A fan-cooled power module needs its top, left side and rear closed, by a part that goes on from the rear after everything else. Datum: module centreline (x, right), front edge (y, back), underside (z, up), in mm. The chassis offers a top flange at z 129, a right wall with outer face x 38.7 and a left skirt at x −39. M3 threads wait at x 33.5, y 11, 119 and 227 in the flange; at z 6.5, y 30, 119 and 227 on the left; and at y 7.5, z 24 and 96 in the front panel's left flange. Two more M3 screws come through the right wall at y 236.5, z 24 and 96, and need threads behind it. Connectors pass the rear between x 14 and 27, z 15 and 125; a floor groove reaches x ±8.5, z 6. The bay is 131.5 high, and the top slides in it. About 7 l/s of air must leave near the rear, through holes of 6 at most. Yearly need: 10,000.

Top, left wall and rear wall fold from one blank of 1 mm galvanised steel, stamped in a progressive die. The rear wall hangs on the left wall and ends in a flange inside the right wall, with two drawn M3 collars for the screws there. The right edge turns down 10 mm over the chassis with 0.3 mm of play, so that the cover slides on.

The connector window is 20 mm wide and runs from z 13 out through the rear wall's upper edge. A notch 19 mm wide clears the groove.

Air leaves through 83 holes of 5 mm at the rear of the left wall. They have 1,630 mm² together, so 7 l/s passes at 4.3 m/s, and the webs between them are 1.5 mm. Four pressed ribs, 75 mm long and 0.6 high, take the sliding and leave 0.9 mm under the bay's roof. Screw places are countersunk, so no head catches in the bay. Two pierced dimples also sit in the top.

CAD program (FreeCAD, mm):

```python
"""Cover."""

import math
import FreeCAD as App
import Part
from FreeCAD import Vector

W, L, H = 80, 245, 130
T, R = 1, 1  # sheet, inner bend radius
PLAY = 0.3  # between the cover's folded edge and the right wall
LEFT, RIGHT = -W / 2, W / 2 - T - PLAY  # outer faces of the side walls
GROOVE_W, GROOVE_H = 16, 6  # rides on the shelf's rail, and keys the module
SKIRT = 10
REAR = L - 1.5  # outer face of the rear wall
REAR_Z = (2.5, H - 3.5)
WINDOW_X, WINDOW_Z = (11.5, 31.5), 13
RIB_X, RIB_Y, RIB_L, RIB_W, RIB_H = 31, (64, 181), 75, 3.2, 0.6
DIMPLE_X, DIMPLE_Y, DIMPLE_D, DIMPLE_H, DIMPLE_HOLE = 9, (119, 196), 6.6, 0.5, 3.3
TOP_X, TOP_Y = 33.5, (11, 119, 227)  # fixing points in the top; the middle one is empty
LOW_Z, LOW_Y, SIDE_Z, SIDE_Y = 6.5, (30, 119, 227), (24, 96), (7.5, 236.5)  # screws in the walls
M3 = 3
CSK_D = 5.5
CSK_HOLE = 4.2
COLLAR_H = 1.1
VENT, VENT_PITCH = 5, 6.5  # holes of the grille
OUTLET_AT, OUTLET = (225, 68), (24, 106)  # middle (y, z) and size of the grille, at the rear of the left wall

X, Y, Z = Vector(1, 0, 0), Vector(0, 1, 0), Vector(0, 0, 1)


def grid(us, vs):
    return [(u, v) for u in us for v in vs]


def honeycomb(wide, high):
    """Places of a grille's holes about its middle, in upright columns."""
    across = VENT_PITCH * math.sqrt(3) / 2
    places = [(i * across, (j + i % 2 / 2) * VENT_PITCH) for i, j in grid(range(-9, 10), range(-9, 10))]
    return [(a, b) for a, b in places if abs(a) < wide / 2 and abs(b) < high / 2]


CORNER_Y = REAR - T - R - 1  # the left corners are cut back to here, clear of the rear wall's bend
NOTCH = (GROOVE_W + 3, GROOVE_H + 0.5)
TOP_SCREWS = [(TOP_X, y) for y in TOP_Y]
LEFT_SCREWS = [(LOW_Z, y) for y in LOW_Y] + [(z, SIDE_Y[0]) for z in SIDE_Z]  # (z, y)
REAR_SCREWS = [(SIDE_Y[1], z) for z in SIDE_Z]  # (y, z)
OUTLETS = [(OUTLET_AT[0] + y, OUTLET_AT[1] + z) for y, z in honeycomb(*OUTLET)]


def folded(left, right, top, left_end, right_end):
    """The section of a sheet with two bends, given by its outer faces and its ends."""
    outer = R + T
    a, b, c = left + outer, right - outer, top - outer  # centres of the bends

    def line(x1, y1, x2, y2):
        return Part.LineSegment(Vector(x1, y1, 0), Vector(x2, y2, 0)).toShape()

    def bend(x, radius, start):
        circle = Part.Circle(Vector(x, c, 0), Z, radius)
        return Part.ArcOfCircle(circle, start, start + math.pi / 2).toShape()

    return Part.Face(Part.Wire([
        line(left, left_end, left, c),
        bend(a, outer, math.pi / 2),
        line(a, top, b, top),
        bend(b, outer, 0),
        line(right, c, right, right_end),
        line(right, right_end, right - T, right_end),
        line(right - T, right_end, right - T, c),
        bend(b, R, 0),
        line(b, top - T, a, top - T),
        bend(a, R, math.pi / 2),
        line(left + T, c, left + T, left_end),
        line(left + T, left_end, left, left_end),
    ]))


def make_rib():
    """A rib along Y with sides and ends at 45 degrees, its base centred on the origin."""
    r, s = RIB_W / 2, (RIB_L - RIB_W) / 2
    section = Part.makePolygon([
        Vector(-r, -s, 0),
        Vector(r, -s, 0),
        Vector(r - RIB_H, -s, RIB_H),
        Vector(RIB_H - r, -s, RIB_H),
        Vector(-r, -s, 0),
    ])
    bar = Part.Face(section).extrude(Vector(0, 2 * s, 0))
    end = Part.makeCone(r, r - RIB_H, RIB_H, Vector(0, s, 0), Z, 180)
    return bar.multiFuse([end, end.rotated(Vector(0, 0, 0), Z, 180)]).removeSplitter()


def csk_hole(place, direction):
    """A hole through the sheet with a 90 degree countersink."""
    hole = Part.makeCylinder(CSK_HOLE / 2, T, place, direction)
    return hole.fuse(Part.makeCone(CSK_D / 2, CSK_D / 2 - T, T, place, direction))


section = folded(LEFT, W / 2, H, T + R, H - SKIRT).rotated(Vector(0, 0, 0), X, 90)
cover = section.extrude(Vector(0, L, 0))
cover = cover.cut(Part.makeBox(T, L, H - T - R, Vector(LEFT, CORNER_Y, 0)))

rear = folded(LEFT, RIGHT - T, REAR, REAR - 5, REAR - 13).extrude(Vector(0, 0, REAR_Z[1] - REAR_Z[0]))
cover = cover.fuse(rear.translated(Vector(0, 0, REAR_Z[0]))).removeSplitter()

window = Part.makeBox(
    WINDOW_X[1] - WINDOW_X[0], T, REAR_Z[1] - WINDOW_Z, Vector(WINDOW_X[0], REAR - T, WINDOW_Z)
)
notch = Part.makeBox(NOTCH[0], T, 2 * NOTCH[1], Vector(-NOTCH[0] / 2, REAR - T, -NOTCH[1]))
notch = notch.makeFillet(R + T, [e for e in notch.Edges if abs(e.tangentAt(e.FirstParameter).y) > 0.9])
cover = cover.cut(window).cut(notch)

rib = make_rib()
ribs = [rib.translated(Vector(x, y, H)) for x, y in grid((-RIB_X, RIB_X), RIB_Y)]
cover = cover.multiFuse(ribs).cut([r.translated(Vector(0, 0, -T)) for r in ribs])

dimples = [
    Part.makeCone(DIMPLE_D / 2 - DIMPLE_H, DIMPLE_D / 2, DIMPLE_H, Vector(DIMPLE_X, y, H - T - DIMPLE_H))
    for y in DIMPLE_Y
]
cover = cover.multiFuse(dimples).cut([d.translated(Vector(0, 0, T)) for d in dimples])
cover = cover.cut([Part.makeCylinder(DIMPLE_HOLE / 2, 2 * T, Vector(DIMPLE_X, y, H), -Z) for y in DIMPLE_Y])

outlets = [Part.makeCylinder(VENT / 2, T, Vector(LEFT, y, z), X) for y, z in OUTLETS]
cover = cover.cut(outlets)

cover = cover.cut([csk_hole(Vector(x, y, H), -Z) for x, y in TOP_SCREWS])
cover = cover.cut([csk_hole(Vector(LEFT, y, z), X) for z, y in LEFT_SCREWS])

# Drawn and tapped M3 collars in the sheet that lies under the screw places.
under = [Vector(RIGHT - T, y, z) for y, z in REAR_SCREWS]
collars = [Part.makeCylinder((M3 + T) / 2, T + COLLAR_H, place, -X) for place in under]
cover = cover.multiFuse(collars)
cover = cover.cut([Part.makeCylinder(M3 / 2, T + COLLAR_H, place, -X) for place in under])

result = cover.removeSplitter()
Part.show(result)
```
